This shaft end carries up to 80 N·m from a drive into the cast resin rotor of a gas-filled 10 kV switch, and turns through about 102° in a bearing and a gas seal. Distances are from the bearing's inner side, positive toward the drive: the bearing (25 x 47 x 12 mm) starts at 0, the seal (25 x 35 x 7 mm) lies from 32 to 39 mm, and the drive shaft, which turns through 120°, has a slot for a 10 mm tongue with 18° of free play, open at 51 mm and closed at 65.5 mm. The resin, 50 mm across, begins at -1 mm, and live metal inside it at -83 mm; the gas must stay in for the switch's life, and 400 are needed a year.

The seal decides the material. Rust on the journal would wear the seal's lip and let gas out, and a plated layer could wear through, so the stub is stainless steel. It is turned, and then its hexagon and tongue are milled. Where the seal runs, the journal is also ground without feed, to Ra 0.2 to 0.8 µm, because the fine spiral that turning leaves would lead gas past the lip.

The journal is 25 mm, the size of bearing and seal, and runs 65 mm out. A collar 30 mm across and 1 mm thick stands between the resin and the bearing's inner ring, so the resin doesn't rub.

In the resin a hexagon, 22 mm across flats and 49 mm long, carries the torque by its shape rather than by adhesion. It ends at -50 mm and leaves 33 mm of resin in front of the live metal.

The tongue is 10 mm thick and 16 mm long, and 14 mm of it lies in the slot. It is the weakest section: 80,000/(0.26 x 24 x 10²) = 128 MPa in shear, against about 120 MPa at which stainless steel 304 yields. In that steel the tongue would be about 7% overloaded, so the stub is made of duplex stainless steel 1.4462, which yields at about 260 MPa in shear: 260/128 = 2.0 times the load. It costs more than 304 and is harder to mill, but resists rust at least as well. The tip has a 1.5 mm chamfer, which leads it into the bearing. It doesn't protect the seal: the tongue's long edges and the step at its root, 49 mm out, are sharp and can cut the lip. The seal is therefore slid on over a thin, smooth sleeve that covers the tongue and the step; the sleeve is then drawn off toward the drive.

The part in build123d (millimetres):

```python
"""Front stub, of duplex stainless steel 1.4462. It lies along y: the bearing's inner side is at y = -300, and the drive lies toward -y."""

import math
from build123d import *

def polar(radius, degrees, about=(0, 0)):
    return about[0] + radius * math.cos(math.radians(degrees)), about[1] + radius * math.sin(math.radians(degrees))


UP = (0, 0, 1)
RIGHT = (1, 0, 0)
IN = (0, 1, 0)
SIDES = (-1, 1)
CUT = Mode.SUBTRACT
SWITCH_Y = 580
MECHANISM_Y = 208
SHELL_HALF = 300
JOURNAL = 25
STUB_IN, STUB_TIP = SHELL_HALF - 50, SWITCH_Y - MECHANISM_Y - 7
ROTOR_TONGUE = 10
STUB_HEX = 22
TONGUE_L = 16


def point(axis, u, v, level):
    return Vector({"X": (level, u, v), "Y": (u, level, v), "Z": (u, v, level)}[axis])


def rect(u0, u1, v0, v1, radius=0):
    return [(u0, v0, radius), (u1, v0, radius), (u1, v1, radius), (u0, v1, radius)]


def hexagon(flats):
    return [polar(flats / math.sqrt(3), 60 * k) for k in range(6)]


def seat(x, y, z, way=UP):
    """The place of a round piece whose own z points along way."""
    return Location(Plane((x, y, z), x_dir=IN if abs(way[0]) > 0.9 else RIGHT, z_dir=way))


def outline(axis, corners, level):
    """A closed sketch; a third number rounds that corner."""
    spots, ends, edges = [point(axis, c[0], c[1], level) for c in corners], [], []
    for k, (corner, p) in enumerate(zip(corners, spots)):
        radius = corner[2] if len(corner) > 2 else 0
        back, on = (spots[k - 1] - p).normalized(), (spots[(k + 1) % len(spots)] - p).normalized()
        half = math.radians(back.get_angle(on)) / 2
        ends.append((p + back * (radius / math.tan(half)), p + on * (radius / math.tan(half))))
        if radius:
            edges.append(Edge.make_three_point_arc(ends[k][0], p + (back + on).normalized() * (radius / math.sin(half) - radius), ends[k][1]))
    edges += [Edge.make_line(a[1], b[0]) for a, b in zip(ends, ends[1:] + ends[:1]) if (a[1] - b[0]).length > 1e-6]
    return Face(Wire.combine(edges)[0])


def prisms(axis, outlines, start, end, mode=Mode.ADD):
    extrude([outline(axis, corners, min(start, end)) for corners in outlines], amount=abs(end - start), dir=point(axis, 0, 0, 1), mode=mode)


def prism(axis, corners, start, end, mode=Mode.ADD):
    prisms(axis, [corners], start, end, mode)


def bosses(axis, centres, d, start, end, mode=Mode.ADD):
    with Locations(*[seat(*point(axis, u, v, (start + end) / 2), tuple(point(axis, 0, 0, 1))) for u, v in centres]):
        Cylinder(d / 2, abs(end - start), mode=mode)


def tongue(wide, start, end, level=False):
    """Two flats on a shaft along y."""
    prisms("Y", [rect(-JOURNAL, JOURNAL, s * wide / 2, s * JOURNAL) if level else rect(s * wide / 2, s * JOURNAL, -JOURNAL, JOURNAL) for s in SIDES], start, end, CUT)


def rotor_stub(s, tip):
    prism("Y", hexagon(STUB_HEX), s * STUB_IN, s * (SHELL_HALF - 1))
    bosses("Y", [(0, 0)], 30, s * (SHELL_HALF - 1), s * SHELL_HALF)
    bosses("Y", [(0, 0)], JOURNAL, s * SHELL_HALF, s * tip)


with BuildPart() as piece:
    rotor_stub(-1, STUB_TIP)
    chamfer(piece.edges().group_by(Axis.Y)[0], 1.5)
    tongue(ROTOR_TONGUE, -STUB_TIP, TONGUE_L - STUB_TIP)  # its edges are sharp: the seal goes on over a sleeve

result = piece.part
```
